A guide rail is held down on an aluminium beam 930 mm long by sixteen M5 screws, and this part gives them their threads. The screws stand at 60 mm pitch, the outermost 450 mm each way from the beam's middle. They pass down through a 4 mm aluminium lip and reach 9 mm below its underside. Directly under the lip runs a channel 12.6 wide and 6.4 high, open at the beam's ends, with a 7 mm gap in its floor for the screws' tips. A tipping load on the carriage can pull one screw with 6.1 kN. The place is dry and out of reach once the axis is built. 200 axes are made a year.

Sixteen loose nuts would each have to be fished into line under the rail, so I make one strip with all the threads at the rail's pitch. Bright flat of 12 × 6 in S235 is a stock size and slides in the channel with 0.6 mm of side play and 0.4 mm of height. It only needs sawing to 929 mm, 1 mm short of the beam, then drilling and tapping in a jig.

The M5 threads go right through, so all 6 mm carry: 6,100 N over a thread cylinder of π × 5 × 6 = 94 mm² is 65 MPa, which mild steel bears easily. The screws' tips come out below into the gap. A thin zinc plating keeps rust away without using up the play.

The model, in CadQuery:

```python
"""Nut strip."""

import cadquery as cq

STROKE = 600
MOUTH = 0.2  # chamfer of a tapped or reamed hole
BUMPER_L = 15
CARRIAGE_L = 300
BEAM_L = STROKE + CARRIAGE_L + 2 * BUMPER_L
STRIP_W, STRIP_T = 12, 6
RAIL_PITCH = 60
RAIL_HOLES = 16
RAIL_L = BEAM_L - 1
RAIL_SCREW = 5
RAIL_X = [(k - (RAIL_HOLES - 1) / 2) * RAIL_PITCH for k in range(RAIL_HOLES)]

strip = (
    cq.Workplane("XY")
    .rect(RAIL_L, STRIP_W)
    .extrude(-STRIP_T)
    .faces(">Z")
    .workplane(origin=(0, 0, 0))
    .pushPoints([(x, 0) for x in RAIL_X])
    .cskHole(RAIL_SCREW, RAIL_SCREW + 2 * MOUTH, 90)
)

result = strip
```
